Three wheels carry the left track of a slope mower. This part joins their outer axle ends to the chassis. Datum: x forward from the rear axle, y left from the machine's centreline, z up from the ground.

- Chassis: upright plate, outer face at y 293, from x 42 to 606 at this height; weld to it at z 152. Three gussets stand on top at x 160, 365 and 565, reaching out to y 363.
- Wheels: stacks 101.4 wide, centred on y 386, on M20 bolts. Rear (0, 84) and middle (331, 84) are 120 in diameter.
- Front wheel: 160 in diameter, 68 wide over its discs, at z 104; its axle must slide from x 642 to 712.
- A separate inner leg, y 331 to 335, is welded underneath.
- A bulkhead, x 510 to 516, is welded inside. The tension screw's hexagon head lies just behind it, at y 386, z 104, and needs a spanner.
- Stay inside the track: 60 mm round the rear axle, 80 mm round the taut front axle at x 686, and 71.5 mm round the drive sprocket above, at (164, 314).
- Load: up to 1,770 N upward. Mud and stones. 400 a year.

The axle ends need an upright leg and the chassis needs a level flange, so one sheet with one fold does both jobs. I use 4 mm S235, laser-cut flat and bent to a 4 mm inside radius. The outer leg's inner face lies at y 437, which leaves 102 mm to the inner leg: the wheel stacks slip in and the bolts draw the legs onto them.

The top's underside is at z 148, 4 mm above the middle wheel. The front wheel rises to z 184, so the top is open over it, 76 mm wide, with 4 mm beside each disc. The front axle gets a slot 20.6 mm high that gives 70 mm of travel.

A window from x 460 to 509 runs through the top and the outer leg, so a spanner reaches the screw from outside. Beyond both ends of the flange the leg drops to z 142 or lower, clear of the bend. Its corners are rounded by 20 to 36 mm inside the track.

The model, in FreeCAD:

```python
"""Left track beam."""

import math

import FreeCAD as App
import Part
from FreeCAD import Vector

CLEAR = {3: 3.4, 4: 4.5, 5: 5.5, 6: 6.6, 8: 9, 10: 11, 12: 13, 20: 20.6}  # clearance holes
PLATE = 4  # chassis plate and its inside bend radius
EDGE_BREAK = 0.3  # on the cut edges of plates and covers too long for the tumbler, which are brushed by hand before folding and coating
HALF = 293  # outer face of a side plate
TRACK_Y = 386
TRACK_T = 10
TREAD_H = 14
ROLLER_D = 120
IDLER_D = 160
AXLE_Z = TREAD_H + TRACK_T + ROLLER_D / 2
AXLES = ((0, AXLE_Z), (331, AXLE_Z), (686, TREAD_H + TRACK_T + IDLER_D / 2))  # rear idler, middle roller, front idler
FRONT_X, FRONT_Z = AXLES[2]
BEAM_W, BEAM_TOP, BEAM_FOOT = 110, 152, 61
BEAM_OUT = TRACK_Y + BEAM_W / 2
BEAM_REAR, BEAM_FRONT, BEAM_TAIL, BEAM_NOSE = 59, 702, -24, 737
BEAM_TAIL_R, BEAM_TAIL_TOP, BEAM_CHIN_R, BEAM_BROW_R = 20, 96, 36, 32
WINDOW_X, WINDOW_FOOT, WINDOW_IN, WINDOW_R = (460, 509), 90, 346, 8
WELL_X, WELL_W, WELL_TIP_X, WELL_TIP_W, WELL_R = 572, 76, 556, 32, 4  # opening over the front idler, and its narrower tip at the rear
TENSION = (-44, 26)  # travel of the front axle in its slot


def outline(*corners):
    """A flat face through corners (x, y, z), or (x, y, z, radius) where they are round."""
    points = [Vector(*c[:3]) for c in corners]
    count = len(points)
    ends, arcs = [], []
    for k, point in enumerate(points):
        if len(corners[k]) > 3:
            radius = corners[k][3]
            before = (points[k - 1] - point).normalize()
            after = (points[(k + 1) % count] - point).normalize()
            angle = before.getAngle(after) / 2
            start = point + before * (radius / math.tan(angle))
            end = point + after * (radius / math.tan(angle))
            middle = point + (before + after).normalize() * (radius / math.sin(angle) - radius)
            ends.append((start, end))
            arcs.append(Part.Arc(start, middle, end).toShape())
        else:
            ends.append((point, point))
            arcs.append(None)
    edges = []
    for k in range(count):
        if arcs[k]:
            edges.append(arcs[k])
        edges.append(Part.LineSegment(ends[k][1], ends[(k + 1) % count][0]).toShape())
    return Part.Face(Part.Wire(edges))


def beam_leg(top):
    """Side view of a leg of the track beam, with the axle holes and the tension slot, extruded across the beam."""
    shoulder = BEAM_TOP - 2 * PLATE - 2
    across = Vector(0, BEAM_OUT, 0)
    leg = outline((BEAM_TAIL, 0, BEAM_FOOT, BEAM_TAIL_R), (BEAM_NOSE, 0, BEAM_FOOT, BEAM_CHIN_R), (BEAM_NOSE, 0, shoulder, BEAM_BROW_R),
                  (BEAM_FRONT, 0, shoulder), (BEAM_FRONT, 0, top), (BEAM_REAR, 0, top), (BEAM_REAR, 0, shoulder),
                  (BEAM_TAIL, 0, BEAM_TAIL_TOP, BEAM_TAIL_R)).extrude(across)
    r = CLEAR[20] / 2
    for x, z in AXLES[:2]:
        leg = leg.cut(Part.makeCylinder(r, BEAM_OUT, Vector(x, 0, z), Vector(0, 1, 0)))
    rear = FRONT_X + TENSION[0] + (CLEAR[20] - 20) / 2
    front = FRONT_X + TENSION[1] - (CLEAR[20] - 20) / 2
    low, high = FRONT_Z - r, FRONT_Z + r
    slot = Part.Wire([
        Part.LineSegment(Vector(rear, 0, low), Vector(front, 0, low)).toShape(),
        Part.Arc(Vector(front, 0, low), Vector(front + r, 0, FRONT_Z), Vector(front, 0, high)).toShape(),
        Part.LineSegment(Vector(front, 0, high), Vector(rear, 0, high)).toShape(),
        Part.Arc(Vector(rear, 0, high), Vector(rear - r, 0, FRONT_Z), Vector(rear, 0, low)).toShape(),
    ])
    return leg.cut(Part.Face(slot).extrude(across))


# folded sheet: outer leg and top
section = outline((BEAM_TAIL, BEAM_OUT, BEAM_FOOT), (BEAM_TAIL, BEAM_OUT, BEAM_TOP, 2 * PLATE), (BEAM_TAIL, HALF, BEAM_TOP),
                  (BEAM_TAIL, HALF, BEAM_TOP - PLATE), (BEAM_TAIL, BEAM_OUT - PLATE, BEAM_TOP - PLATE, PLATE),
                  (BEAM_TAIL, BEAM_OUT - PLATE, BEAM_FOOT))
beam = section.extrude(Vector(BEAM_NOSE - BEAM_TAIL, 0, 0))
beam = beam.common(beam_leg(BEAM_TOP))

a, b = WINDOW_X  # window to the tension screw, through the top and the outer leg
window_top = outline((a, WINDOW_IN, BEAM_TOP, WINDOW_R), (b, WINDOW_IN, BEAM_TOP, WINDOW_R), (b, BEAM_OUT, BEAM_TOP), (a, BEAM_OUT, BEAM_TOP))
beam = beam.cut(window_top.extrude(Vector(0, 0, -2 * PLATE)))

half = [(BEAM_NOSE, WELL_W / 2), (WELL_X, WELL_W / 2, WELL_R), (WELL_X, WELL_TIP_W / 2, WELL_R), (WELL_TIP_X, WELL_TIP_W / 2, WINDOW_R)]
well = outline(*[(c[0], TRACK_Y + c[1], BEAM_TOP, *c[2:]) for c in half],
               *[(c[0], TRACK_Y - c[1], BEAM_TOP, *c[2:]) for c in half[::-1]])
beam = beam.cut(well.extrude(Vector(0, 0, -2 * PLATE)))

window_side = outline((a, BEAM_OUT, WINDOW_FOOT, WINDOW_R), (b, BEAM_OUT, WINDOW_FOOT, WINDOW_R), (b, BEAM_OUT, BEAM_TOP), (a, BEAM_OUT, BEAM_TOP))
beam = beam.cut(window_side.extrude(Vector(0, -2 * PLATE, 0)))
beam = beam.removeSplitter().Solids[0]

# Chamfers the outline and cut-outs on both faces; round holes stay square for their screws and nuts.
bend_y, bend_z = BEAM_OUT - 2 * PLATE, BEAM_TOP - 2 * PLATE  # where the bend runs out into the flats
sharp = [e for e in beam.Edges
         if not e.isClosed()
         and abs(e.Length - PLATE) > 0.001
         and abs(e.CenterOfMass.y - bend_y) > 0.001
         and abs(e.CenterOfMass.z - bend_z) > 0.001]

result = beam.makeChamfer(EDGE_BREAK, sharp)
Part.show(result)
```
